A robot lifts racks of 600 kg on a turning plate. This frame rises with the plate and joins its slewing ring to the lift's links.

Datum: centre of the ring's seat; x aft, y right, z up.
- Ring: 140 mm bore, 186 mm seat, twelve M8 screws on a 163 mm circle; outside teeth 256 mm across. The plate's underside turns at z = 27.
- Plate drive: a reducer hangs at y = -144, with its face at z = -12, a 50 mm spigot and four M5 screws on a 70 mm circle, turned 15° from the axes, from x toward y. Its 40 mm pinion spans z = -1 to 21.
- Links: 20 mm pins at x = -202 and 198, y = ±110, z = 0, in bushes 23 x 20 mm. An 8 mm plate runs on each side.
- Two guide arms, to columns at x = 325, y = ±150: M8 screws at x = 120 and 158, y = ±150, seat at z = -11. Lowered, the arms lie flush with the robot's deck.
- A 60 mm camera stands at the centre and looks up, on four M4 screws at x = ±20, y = ±20.
- An M12 home switch stands at x = -105, y = -135. Underneath, an M5 screw at x = -66, y = -48 holds a P-clip for the moving cables.
- Lowered, a shaft's 48 mm hubs lie at x = 135, z = -48. Its bearing blocks, from y = ±56 to ±80, reach up to z = -15.
- Load: 6.2 kN, with a 590 N m tilting moment.
- Fingers must not reach the teeth.
- 1,500 a year.

Ring seat, reducer pad, four link eyes and two guide seats lie at different heights, and a casting joins them without welding distortion. A356 keeps the moving mass down. Sand suits one large piece at 1,500 a year; the walls draw both ways from a parting near the guide seats.

The load path is two ribs, unbroken from front eye to rear eye and reaching 23 mm below the ring's seat. They widen under the ring, and the left one passes round the reducer. Toward the tail they rise to 20 mm, which clears the shaft's hubs.

Between them lies a round pan, 286 mm outside. Its wall follows the ring and the pinion and ends at z = 22, so only 5 mm stay open under the plate. Such a slot calls for 10 mm to the teeth (ISO 13857), and beside the ring they lie 14 mm behind the wall's outer edge. A wall up to z = 20 would leave 7 mm, which calls for 20 mm, and a fingertip could reach them. The pan's floor carries the camera, with a 20 mm hole for its cable.

The eyes are 20 mm thick, with slots milled beside them for the link plates. Top, ring seat and guide seats are machined from above in one set-up.

The part in build123d (millimetres):

```python
"""Lift frame."""

import math
from functools import cache
from build123d import *

SIDES = (-1, 1)  # left and right, or nose and tail: the nose points to -x
PITCH = {3: 0.5, 4: 0.7, 5: 0.8, 6: 1, 8: 1.25, 10: 1.5, 12: 1.75}  # ISO 261 coarse
CLEAR = {3: 3.4, 4: 4.5, 5: 5.5, 6: 6.6, 8: 9, 10: 11}  # ISO 273 medium
LEAD = 0.5  # lead-in of bores and spigots
CAST_DRAFT = 2
CAST_R = 3
SAND_STOCK = 3
DECK_Z = 215
STROKE = 60
REAR_CASTER = (325, 185)
COLUMN_OFFSET = 35
GUIDE = (REAR_CASTER[0], REAR_CASTER[1] - COLUMN_OFFSET)  # the two columns under the plate's tail
GUIDE_BEAM = (30, 38)
GUIDE_ROOT = 18
GUIDE_PAD_X = (108, 170)
GUIDE_BOLT_X = (120, 158)
ARM = 70
LINK = 78
THROW = STROKE / 2
EYE_D = 40
ARM_RUN = math.sqrt(ARM ** 2 - THROW ** 2)
SHAFT_X = (-265, 135)
SHAFT_Z = 160
ARM_Y = 100
ARM_T = 20
BUSH_D = 23
SEAT_Z = SHAFT_Z - THROW + LINK
FRAME_D, FRAME_WALL, FRAME_FLOOR, FRAME_HALF, FRAME_END, FRAME_ARM, FRAME_LUG = 286, 10, 12, 20, 170, 24, 173
FRAME_TOP = 22  # 5 under the plate: a fingertip doesn't reach the teeth, 14 behind the wall's outer edge
GUIDE_SEAT = DECK_Z - SEAT_Z - GUIDE_ROOT  # lowered, the guide arms lie flush with the deck, where the columns end too
LUG_X = tuple(x + ARM_RUN for x in SHAFT_X)
MODULE = 2
RING_TEETH = 126
PINION_TEETH = 18
PINION_Y, PINION_Z, PINION_T, TURN_MOTOR_WAY = -MODULE * (RING_TEETH + PINION_TEETH) / 2, -1, 22, 60
RING_RACE = 186
RING_PCD = 163
HOME_AT = (-105, -135)
CAMERA_CABLE = (-52, 0)
CABLE_HOLE = 20
SERVO_400 = dict(size=60, pilot=50, pcd=70, bolt=5, shaft=(14, 30), key=(5, 2), stator=80, brake=32, encoder=20)  # 60 mm servo face
TURN_BODY = dict(length=125, drop=95, reach=62, head=(60, 60, 15), neck=56, stages=(58, 65), planets_first=False)
TURN_GEAR = dict(TURN_BODY, servo=SERVO_400, ratio=40, flange=0, pilot=(50, 4), pcd=70, bolt=5, angles=range(45, 360, 90), shaft=(16, FRAME_FLOOR + PINION_Z, FRAME_FLOOR + PINION_Z + PINION_T - 1), key=(5, 2), square_key=True, tap=5)
SENSOR_BOLT = 20
LOOP_CLIP_X = -66
LOOP_CLIP_Y = (-68, -48)


def tan(degrees):
    return math.tan(math.radians(degrees))


def polar(radius, degrees):
    return radius * math.cos(math.radians(degrees)), radius * math.sin(math.radians(degrees))


def prism(sketch, amount, taper=0.0, plane=Plane.XY, both=False):
    """A sketch drawn in XY, laid on a plane and raised along its normal; a positive taper narrows it."""
    way = plane.z_dir * math.copysign(1, amount)
    with BuildPart() as part:
        with BuildSketch(plane):
            add(sketch)
        extrude(amount=abs(amount), dir=way, both=both)
        if taper:
            walls = [face for face in part.faces() if abs(face.normal_at().dot(way)) < 0.01]
            draft(walls, Plane(plane.origin, z_dir=way), taper)
    return part.part


def outline(points, radius=0.0, inset=0.0):
    """A polygon with round corners."""
    turn = sum(a[0] * b[1] - a[1] * b[0] for a, b in zip(points, points[1:] + points[:1]))
    with BuildSketch() as shape:
        Polygon(*(points if turn > 0 else points[::-1]), align=None)
        if radius:
            fillet(shape.vertices(), radius)
        if inset:
            offset(amount=-inset, kind=Kind.INTERSECTION)
    return shape.sketch


def disc(d, at=(0, 0)):
    with BuildSketch() as shape:
        with Locations(at):
            Circle(d / 2)
    return shape.sketch


def oblong(w, h, radius=0.0, at=(0, 0)):
    with BuildSketch() as shape:
        with Locations(at):
            RectangleRounded(w, h, radius) if radius else Rectangle(w, h)
    return shape.sketch


def block(x0, x1, y0, y1, z0, z1):
    return Solid.make_box(abs(x1 - x0), abs(y1 - y0), abs(z1 - z0), Plane((min(x0, x1), min(y0, y1), min(z0, z1))))


def level(z):
    return Plane.XY.offset(z)


def turned(points):
    """A profile of (radius, z) points, revolved about z."""
    with BuildPart() as part:
        with BuildSketch(Plane.XZ):
            add(outline(points))
        revolve(axis=Axis.Z)
    return part.part


def ring_of(pcd, angles):
    return [polar(pcd / 2, a) for a in angles]


def corners(x, y):
    return [(a * x, b * y) for a in SIDES for b in SIDES]


@cache
def tapped(d, depth):
    """A blind tapped hole down from z = 0, with the rest of its core hole."""
    core, deep = (d - PITCH[d]) / 2, depth + 2 * PITCH[d]
    return turned([(0, 1), (d / 2, 1), (d / 2, -depth), (core, -depth), (core, -deep), (0, -deep - core * tan(20))])


@cache
def bored(d, depth, lead=LEAD, far_lead=0.0):
    """A bore down from z = 0 with its lead-in."""
    r = d / 2
    mouth = [(r + lead, 1), (r + lead, 0), (r, -lead)] if lead else [(r, 1)]
    floor = [(r, far_lead - depth), (r + far_lead, -depth)] if far_lead else [(r, -depth)]
    return turned([(0, 1), *mouth, *floor, (0, -depth)])


@cache
def countersunk(d, depth):
    """A clearance hole down from z = 0 for an ISO 10642 head."""
    head, r = 1.12 * d, CLEAR[d] / 2
    return turned([(0, 1), (head, 1), (head, 0), (r, r - head), (r, -depth), (0, -depth)])


def facing(at, way):
    """A place whose z points along way."""
    return Plane(at, z_dir=way).location


FRAME_PARTING = GUIDE_SEAT + SAND_STOCK
FRAME_FOOT = FRAME_FLOOR - GUIDE_SEAT  # it stands level on its ribs and the guide arms' pads
WEB_X, WEB_Y, RIB_RAMP_X = (68, 124), {-1: 36, 1: 66}, (95, 125)  # the ribs' wide middles, left and right, and where they rise to clear the rear shaft's hubs
RING_TAP, CLIP_TAP = (8, 14.5), (5, 10)  # thread and depth
ARM_MID = ARM_Y + ARM_T / 2
RING_BOLTS = ring_of(RING_PCD, range(15, 360, 30))
TURN_BOLTS = [(x, y + PINION_Y) for x, y in ring_of(TURN_GEAR["pcd"], [a + TURN_MOTOR_WAY for a in TURN_GEAR["angles"]])]
GUIDE_BOLTS = [(x, side * GUIDE[1]) for side in SIDES for x in GUIDE_BOLT_X]
GUIDE_PAD_Y = (ARM_MID + FRAME_ARM / 2 + 4, GUIDE[1] + GUIDE_BEAM[0] / 2)
CAMERA_BOLTS = corners(SENSOR_BOLT, SENSOR_BOLT)
RING_PAD, TURN_PAD, FRAME_SUNK, CHEEK_CUT, PINION_WALL = RING_RACE + 6, 96, 2, 16, 6
FRAME_CLIP = (LOOP_CLIP_X, LOOP_CLIP_Y[1])
CHEEK_Y = [side * (ARM_MID + s * (ARM_T + CHEEK_CUT) / 2) for side in SIDES for s in SIDES]


def both_ways(sketch, z0, z1):
    """A cast body that narrows upward and downward from the frame's parting."""
    with BuildPart() as part:
        add([prism(sketch, z - FRAME_PARTING, CAST_DRAFT, level(FRAME_PARTING)) for z in (z0, z1)])
    return part.part


def frame_arm(side):
    return oblong(LUG_X[1] - LUG_X[0] + EYE_D + 6, FRAME_ARM + 3, 4, (sum(LUG_X) / 2, side * ARM_MID))


def guide_pad(side, root):
    return oblong(GUIDE_PAD_X[1] - GUIDE_PAD_X[0], GUIDE_PAD_Y[1] - root, 4, (sum(GUIDE_PAD_X) / 2, side * (GUIDE_PAD_Y[1] + root) / 2))


def frame_rib(side):
    """Unbroken from eye to eye. Under the pan, which cuts the arm away, it widens and carries the ring; the left one passes round the reducer and takes the P-clip."""
    with BuildSketch() as shape:
        add([frame_arm(side), guide_pad(side, ARM_MID)])
        add(outline([(x, side * y) for x, y in ((-WEB_X[1], ARM_Y), (-WEB_X[0], WEB_Y[side]), (WEB_X[0], WEB_Y[side]), (WEB_X[1], ARM_Y))]))
        add(disc(TURN_PAD + 2, (0, PINION_Y)), mode=Mode.SUBTRACT)
        fillet([corner for corner in shape.vertices() if abs(corner.X) < FRAME_LUG and abs(corner.Y) < GUIDE_PAD_Y[0]], 4)
    ramp = [(RIB_RAMP_X[0], -FRAME_FOOT), (RIB_RAMP_X[1], -FRAME_HALF), (300, -FRAME_HALF), (300, -FRAME_FOOT)]
    with BuildPart() as part:
        add(prism(shape.sketch, -FRAME_FOOT - FRAME_PARTING, CAST_DRAFT, level(FRAME_PARTING)))
        add(prism(outline(ramp), 300, plane=Plane.XZ, both=True), mode=Mode.SUBTRACT)
    return part.part


@cache
def frame_casting(stock=SAND_STOCK):
    """A round pan for the slewing ring, with an arm to each link. Its wall goes round the pinion and ends close under the plate, which keeps fingers from the teeth."""
    r, top = FRAME_D / 2, FRAME_TOP + stock
    with BuildSketch() as floor:
        add([oblong(2 * FRAME_END, 2 * ARM_MID), disc(FRAME_D - 4), disc(28, HOME_AT), oblong(28, 40, at=(HOME_AT[0], HOME_AT[1] + 20))])
    with BuildSketch() as walls:
        Circle(r)
        add(disc(TURN_PAD, (0, PINION_Y)))
        for side in SIDES:
            add(frame_arm(side))
            add(oblong(FRAME_WALL + 1, 2 * ARM_MID, at=(side * (FRAME_END - FRAME_WALL / 2 + 1), 0)))
    with BuildSketch() as well:
        add([disc(FRAME_D - 2 * FRAME_WALL - 2), disc(TURN_PAD - 2 * PINION_WALL, (0, PINION_Y))])
    with BuildPart() as part:
        add(prism(walls.sketch, top - FRAME_PARTING, CAST_DRAFT, level(FRAME_PARTING)))
        add(prism(well.sketch, top + 3, -CAST_DRAFT, level(-FRAME_SUNK)), mode=Mode.SUBTRACT)
        add(prism(walls.sketch, -FRAME_FLOOR - FRAME_PARTING, CAST_DRAFT, level(FRAME_PARTING)))
        add(both_ways(floor.sketch, -FRAME_FLOOR, -FRAME_SUNK))
        for side in SIDES:
            add(prism(guide_pad(side, GUIDE_PAD_Y[0]), -FRAME_FLOOR - stock, CAST_DRAFT, level(FRAME_PARTING)))
            add(frame_rib(side))
        underside = part.faces().filter_by_position(Axis.Z, -FRAME_FLOOR - 0.1, 0.1 - FRAME_FLOOR).sort_by(SortBy.AREA)[-1]
        fillet(underside.edges().filter_by_position(Axis.X, -FRAME_END, FRAME_END), CAST_R)
        add(prism(disc(RING_PAD), FRAME_SUNK + stock + 1, 10, level(-FRAME_SUNK - 1)))
        add(prism(disc(TURN_PAD - 10, (0, PINION_Y)), -stock - 1, CAST_DRAFT, level(1 - FRAME_FLOOR)))
    return part.part


with BuildPart() as part:
    add(frame_casting())
    add([block(-300, 300, -300, 300, FRAME_TOP, 40), block(-300, LUG_X[0] - EYE_D / 2, -300, 300, -40, 40)], mode=Mode.SUBTRACT)
    add([block(GUIDE_PAD_X[0] - 1, 300, side * GUIDE_PAD_Y[0], side * 300, GUIDE_SEAT, 40) for side in SIDES], mode=Mode.SUBTRACT)
    add(prism(disc(RING_PAD + 8), 10), mode=Mode.SUBTRACT)
    add(prism(disc(TURN_PAD, (0, PINION_Y)), -5, plane=level(-FRAME_FLOOR)), mode=Mode.SUBTRACT)
    with BuildSketch():
        with Locations(*[(way * (FRAME_LUG + 45), y) for way in SIDES for y in CHEEK_Y]):
            SlotOverall(90, CHEEK_CUT)
    extrude(amount=30, both=True, mode=Mode.SUBTRACT)
    holes = [bored(BUSH_D, ARM_T + 1).moved(facing((x, side * (ARM_Y + ARM_T), 0), (0, side, 0))) for x in LUG_X for side in SIDES]
    holes += [bored(8, FRAME_FLOOR + 1, 0).moved(Pos(*at, GUIDE_SEAT)) for at in GUIDE_BOLTS]
    holes += [tapped(*RING_TAP).moved(Pos(*at)) for at in RING_BOLTS] + [tapped(*CLIP_TAP).moved(facing((*FRAME_CLIP, -FRAME_FOOT), (0, 0, -1)))]
    holes += [countersunk(5, FRAME_FLOOR).moved(Pos(*at, -FRAME_SUNK)) for at in TURN_BOLTS]
    holes += [bored(TURN_GEAR["pilot"][0], FRAME_FLOOR).moved(facing((0, PINION_Y, -FRAME_FLOOR), (0, 0, -1)))]
    holes += [bored(CLEAR[4], FRAME_FLOOR + 1, 0).moved(Pos(*at)) for at in CAMERA_BOLTS]
    holes += [bored(CABLE_HOLE, FRAME_FLOOR + 1, 0).moved(Pos(*CAMERA_CABLE)), bored(12, FRAME_HALF, 0).moved(Pos(*HOME_AT, -FRAME_SUNK))]
    add(holes, mode=Mode.SUBTRACT)

result = part.part
```
